In a sputter source, this vessel holds the magnets in room air while vacuum surrounds it. It is live, at up to 1,000 V.

Heights count from its underside, on the source's axis.
- It stands on an insulator 100 mm across, which carries a ring seal of 73 mm mean diameter. Four M4 screws on a 56 mm circle hold it down, in insulating sleeves 6.4 mm across.
- Water tubes and a cable come up through the insulator's 32 mm hole.
- A cooling plate, 185 mm across, closes it at 81.5 mm. The plate's boss, 139.8 mm across, hangs inside with the magnets, and six vented M4 screws on a 170 mm circle hold it.
- An earthed can of 188 mm bore surrounds it. The gap must be 1.5 mm so that no plasma burns there.
- Make 24 a year.

The can's bore less two gaps of 1.5 mm gives an outside diameter of 185 mm. The boss sets the cavity at 140 mm. That leaves a wall of 22.5 mm, thick for strength but needed, because seal and screws share its top. A 3 mm ring lies in a groove of 147 mm mean diameter, 4 mm wide and 2.4 mm deep, which squeezes it by a fifth. The six M4 threads lie outside it, in the vacuum, blind and 11 mm deep, so no room air can leak through them. The vented screws let out the air trapped beneath them, which would otherwise seep into the vacuum for hours. Air inside pushes the plate off with 0.101 × π/4 × 147² = 1.7 kN, under 300 N a screw.

The floor is 8 mm thick, with a 38 mm opening for tubes and cable and four 6.6 mm holes for the sleeves. Its underside stays flat for the insulator's seal.

Aluminium 6061 conducts, doesn't disturb the magnets and keeps the tilting head light. The cup is turned from both ends, then drilled and tapped.

CAD program (CadQuery, mm):

```python
"""Large cathode cup."""

import cadquery as cq

PITCH = {3: 0.5, 4: 0.7, 5: 0.8, 6: 1, 8: 1.25, 10: 1.5, 12: 1.75}
CLEARANCE = {3: 3.4, 4: 4.5, 5: 5.5, 6: 6.6, 8: 9, 10: 11}
GLAND_WIDTH = 4
GLAND_DEPTH = 2.4

# One size of magnetron. Heights along the head count from the tilt pin.
base = 65
top = 200
can_bore = 188
bolt_circle = 170
bolts = 6
bolt = 4
cavity = 140

BASE_T = 16
INSULATOR_T = 16
FLOOR_T = 8
FLOOR_BORE = 38
FLOOR_CIRCLE = 56
DARK_SPACE = 1.5
PLATE_T = 10
MEMBRANE_T = 0.8
FOIL_T = 0.2
BACKING_T = 3
TARGET_T = 3
RING_LIP = 3
RING_H = MEMBRANE_T + FOIL_T + BACKING_T + TARGET_T + RING_LIP

head_height = top - base
cathode_d = can_bore - 2 * DARK_SPACE
cup_top = head_height - DARK_SPACE - RING_H - PLATE_T
cup_seal = cavity + 7
high = cup_top - BASE_T - INSULATOR_T

bore_edges = cq.selectors.RadiusNthSelector(0)
rim_edges = cq.selectors.RadiusNthSelector(-1)

piece = (
    cq.Workplane("XY")
    .circle(cathode_d / 2)
    .circle(FLOOR_BORE / 2)
    .extrude(high)
    .cut(cq.Workplane("XY", origin=(0, 0, FLOOR_T)).circle(cavity / 2).extrude(high))
)
piece = piece.edges(bore_edges).edges(">Z").chamfer(1)
piece = piece.edges(bore_edges).edges("<Z").chamfer(0.5)
piece = piece.edges(rim_edges).edges("<Z").chamfer(1)
piece = piece.faces(">Z").edges().chamfer(0.5)

piece = (
    piece.faces("<Z")
    .workplane(origin=(0, 0, 0))
    .polarArray(FLOOR_CIRCLE / 2, 0, 360, 4)
    .circle(CLEARANCE[6] / 2)
    .cutThruAll()
)

# Blind tapped holes, drilled three pitches deeper than the thread.
thread = 2.75 * bolt
for d, depth in ((bolt, thread), (round(bolt - PITCH[bolt], 1), thread + 3 * PITCH[bolt])):
    piece = (
        piece.faces(">Z")
        .workplane(origin=(0, 0, high))
        .polarArray(bolt_circle / 2, 0, 360, bolts)
        .hole(d, depth)
    )

# A ring groove in the face that looks up.
piece = (
    piece.faces(">Z")
    .workplane(origin=(0, 0, high))
    .circle((cup_seal + GLAND_WIDTH) / 2)
    .circle((cup_seal - GLAND_WIDTH) / 2)
    .cutBlind(-GLAND_DEPTH)
)

result = piece
```
